A depth camera in a robot's head looks out through a slot, and this window must keep fog and wiping liquid off it without blocking its view or its infrared light. The slot, 90 mm wide and 12 high, goes through an upright wall that is rounded to 118 mm radius about the head's axis; its middle lies 8 mm above the floor of the recess in front, and the head's outer surface passes 19 mm above that floor. The rounded face runs 36° to each side of the slot's middle, where the recess's corners begin. There is no load beyond a cleaning hand, the solution is peroxide, the camera should not catch the eye from outside, and the yearly need is 300.

Only one curve is needed, so a strip of smoked acrylic, laser cut and bent hot, does the job without a mould. The smoked tint hides the camera; its infrared transmission must be checked on the chosen sheet.

The pane is 2 mm thick and bent to 118 mm inside, so it lies against the wall all over. It is 16 mm high and stands on the recess floor, which places it without a jig. That leaves 2 mm of wall above and below the slot for the bond, and 3 mm to the head's surface.

Sideways there is more room, so it spans 70°, about 146 mm along its face. The slot takes 45° of that, and some 26 mm at each end carries most of the adhesive, well outside the lenses' view.

CAD program (OpenSCAD, mm):

```openscad
// Head pane. The z axis is the head's axis, and the front looks toward -y.
// Heights count from the ground with the head lowered: the recess floor lies
// at z = 1331.

$fn = 360;

WINDOW_R = [118, 176];
WINDOW_FLOOR_Z = [1320, 1331];
WINDOW_PANE = [35, WINDOW_FLOOR_Z[1], 1347];
PANE_T = 2;

module wall(r, thickness, span, heights) {
    rotate([0, 0, span[0] - 90])
        rotate_extrude(angle = span[1] - span[0])
            translate([r - thickness, heights[0]])
                square([thickness, heights[1] - heights[0]]);
}

wall(
    r = WINDOW_R[0] + PANE_T,
    thickness = PANE_T,
    span = [-WINDOW_PANE[0], WINDOW_PANE[0]],
    heights = [WINDOW_PANE[1], WINDOW_PANE[2]]
);
```
